A toy robot's dark face window needs a coloured frame that covers the joint between window and head, 50,000 a year. With the head's curved outer skin and the face's centre as datum, and ovals that widen toward the back by 1 degree a side, measured 17 mm behind the foremost point, the head is 2.2 mm thick with an opening of 110.8 x 75.6 mm, the window that shows through the frame is 105.2 x 70 mm, and the window's own flange, 109 x 73.8 mm, closes in from behind with its front 3.6 mm under the skin. Children will pick at the frame, which must stay in at a pull of 70 N, and its colour must not wear off.

A colour that cannot wear off means a part moulded in that colour, so this is blue ABS. It goes in from inside the head, because a frame fitted from outside would depend on glue or clips against the 70 N.

The visible rim is 2.6 mm wide and stands 0.5 mm proud of the skin, with 0.1 mm of play in the head's opening. Behind the shell a 1.2 mm flange reaches 2 mm further out, so it overlaps the head by 1.9 mm all round and a pull only seats it harder. Its back lies 3.5 mm under the skin, 0.1 mm in front of the window's flange, which traps it. The sides have 1 degree of draft.

The part in CadQuery (millimetres):

```python
"""Bezel, placed as in the robot: z = 0 is the floor and the front faces -Y. The face's centre lies at x = 0, z = 158.5, the head's foremost point at y = -55."""

import math
import cadquery as cq

DRAFT = 1
PLAY = 0.1
HEAD_Z, HEAD_HALF, HEAD_UP, HEAD_DOWN = 157.5, 67.5, 62.3, 52
HEAD_DEEP = 55
HEAD_WALL = 2.2
FACE_Z, FACE_HALF, FACE_HIGH, FACE_Y = 158.5, 52.7, 35.1, -38
BEZEL_WIDE = 2.6
BEZEL_PROUD = 0.5
BEZEL_BACK = 3.5


def lean(length, draft=DRAFT):
    return length * math.tan(math.radians(draft))


def oval_post(y, half_x, half_z, length):
    grown = lean(length)
    return (
        cq.Workplane("XZ", origin=(0, y, FACE_Z))
        .ellipse(half_x, half_z)
        .workplane(offset=-length)
        .ellipse(half_x + grown, half_z + grown)
        .loft(ruled=True)
    )


def closed(points):
    edge = cq.Edge.makeSpline(
        [cq.Vector(*p) for p in points], periodic=True, parameters=list(range(len(points) + 1))
    )
    return cq.Wire.assembleEdges([edge])


def head(depth):
    sections = []
    for k in range(-8, 9):
        x, size = (HEAD_HALF - depth) * math.sin(math.radians(9.5 * k)), math.cos(math.radians(9.5 * k))
        sections.append(closed([(x, (HEAD_DEEP - depth) * size * math.cos(j * math.pi / 12),
                                 HEAD_Z + ((HEAD_UP if j < 12 else HEAD_DOWN) - depth) * size * math.sin(j * math.pi / 12)) for j in range(24)]))
    return cq.Workplane(obj=cq.Solid.makeLoft(sections))


def face_oval(grow):
    """The black face's outline, drawn along y."""
    return oval_post(FACE_Y - 22, FACE_HALF + grow - lean(22), FACE_HIGH + grow - lean(22), 50)


def face_cap(depth, grow):
    return head(depth).intersect(face_oval(grow))


bezel = (
    face_cap(-BEZEL_PROUD, BEZEL_WIDE)
    .union(face_cap(HEAD_WALL + PLAY, BEZEL_WIDE + 2))
    .cut(head(BEZEL_BACK))
    .cut(oval_post(FACE_Y - 24, FACE_HALF - lean(24), FACE_HIGH - lean(24), 56))
)

result = bezel
```
